Please design the front leg of a welded machine stand, 24 a year. Datum: the leg's axis at its lower end, y toward the stand's middle. A foot plate is welded on at z 0 and a 220 mm square cap at z 480. An isolator with a 224 mm square socket slips over everything above z 468 and is screwed up tight against the two faces without rails.

Rails of 100 mm square tube with a 6 mm wall are welded on at z 90 and 416: one pair on the y face, 40 mm off centre to either hand, the other on a side face. The first pair ends up closed and must vent while it is welded. On the axis inside sit a levelling screw's hexagon (24 flats, z 202 to 220) and its lock nut (46 flats, z 175 to 190). Two open spanners must reach them together from the y side. Panel magnets with 10 mm M6 studs go on the two free faces at z 448. Left and right legs are to be one part. Worst load: 18.6 kN, when two legs carry the machine.

The socket and the cap ask for a 220 mm square, which is a stock tube size, so the leg is S235 tube sawn to 480 mm. The wall is 10 mm, enough to tap for M6 studs on three faces; either hand uses two.

The isolator lies tight against two faces and leaves no room for a bead there, and a square upper end would leave no groove for the cap's weld. So that end has a 5 mm bevel at 45° round its outside, and the weld is ground flush before the isolator goes on. The inner 5 mm of the wall stays square under the cap: about 3,990 mm², on which 18.6 kN gives 4.7 MPa even without the weld.

A window of 140 x 80 mm in the y face, from z 160 to 240, opens both hexagons to two spanners. Its corners have a 20 mm radius. It lies between the rails, which end at z 140 and start again at 366. At the window about 6,740 mm² of steel is left, so 18.6 kN gives 2.8 MPa. Strength doesn't set the wall.

Holes of 6.6 mm run straight through at z 90 and 416, on the centre line. There they open into the y face's rail whichever way it is offset, so one leg serves both hands. They let the welding gas out, and the leg can be held by them on the mill.

CAD program (build123d, mm):

```python
"""Leg, from its lower end at z 0. FOOT_Z, LEG_WINDOW_Z, FRAME_Z and CATCH_Z are heights over the floor, which lies 60 mm lower."""

from build123d import *

RIGHT = (1, 0, 0)
LEFT = (-1, 0, 0)
REAR = (0, 1, 0)
FRONT = (0, -1, 0)
UP = (0, 0, 1)
HANGING = (Align.CENTER, Align.CENTER, Align.MAX)
LEG = 220
LEG_WALL = 10
LEG_CAP_T = 20
LEG_BEVEL = 5  # round the upper end, for the cap's weld, which is ground flush: the isolator's socket slips over it
FOOT_Z = (20, 60)
LEG_WINDOW_W, LEG_WINDOW_Z, LEG_WINDOW_R = 140, (220, 300), 20  # in the y face: two open spanners go in at once and swing 55 degrees
LEG_VENT_D = 6.6  # through the leg into each rail on the y face: lets the welding gas out, and holds the leg on the mill
FRAME_Z = (100, 526)
TUBE = 100
CATCH_Z = 508
SKIRT_H = 34


def span(pair):
    return pair[1] - pair[0]


def about(size, middle=0):
    return middle - size / 2, middle + size / 2


def facing(point, way, y_way=None):
    """A place whose z points along way."""
    y_way = y_way or (REAR if way[2] else UP)
    return Plane(point, x_dir=Vector(y_way).cross(Vector(way)), z_dir=way).location


def grid(xs, ys, zs, way, y_way=None):
    return [facing((x, y, z), way, y_way) for x in xs for y in ys for z in zs]


def on(frames, places):
    """Each of the places in each of the frames."""
    frames, places = ([v] if isinstance(v, Location) else v for v in (frames, places))
    return [frame * place for frame in frames for place in places]


def block(x, y, z, radius=0, along=Axis.Z, mode=Mode.ADD):
    solid = Solid.make_box(span(x), span(y), span(z), Plane((x[0], y[0], z[0])))
    add(solid.fillet(radius, solid.edges().filter_by(along)) if radius else solid, mode=mode)


def pocket(x, y, z, radius=0, along=Axis.Z):
    block(x, y, z, radius, along, Mode.SUBTRACT)


def bore(places, d, depth):
    with Locations(*places):
        Cylinder(d / 2, depth, align=HANGING, mode=Mode.SUBTRACT)


TUBE_LEVELS = (FRAME_Z[0] + TUBE / 2, FRAME_Z[1] - TUBE / 2)
LEG_VENTS_Z = [z - FOOT_Z[1] for z in TUBE_LEVELS]
LEG_TOP = FRAME_Z[1] + SKIRT_H
CATCHES_AT = [facing((x * LEG / 2, y * LEG / 2, CATCH_Z), (x, y, 0)) for x, y, _ in (RIGHT, FRONT, LEFT)]

with BuildPart() as part:
    with BuildSketch():
        RectangleRounded(LEG, LEG, 2 * LEG_WALL)
        RectangleRounded(LEG - 2 * LEG_WALL, LEG - 2 * LEG_WALL, LEG_WALL, mode=Mode.SUBTRACT)
    extrude(amount=LEG_TOP - LEG_CAP_T - FOOT_Z[1])
    chamfer(part.faces().sort_by(Axis.Z)[-1].outer_wire().edges(), LEG_BEVEL)
    pocket(about(LEG_WINDOW_W), (0, LEG / 2), [z - FOOT_Z[1] for z in LEG_WINDOW_Z], LEG_WINDOW_R, Axis.Y)
    bore(on(Pos(0, 0, -FOOT_Z[1]), CATCHES_AT), 6, LEG_WALL)
    bore(grid([0], [LEG / 2], LEG_VENTS_Z, REAR), LEG_VENT_D, LEG)

result = part.part
```
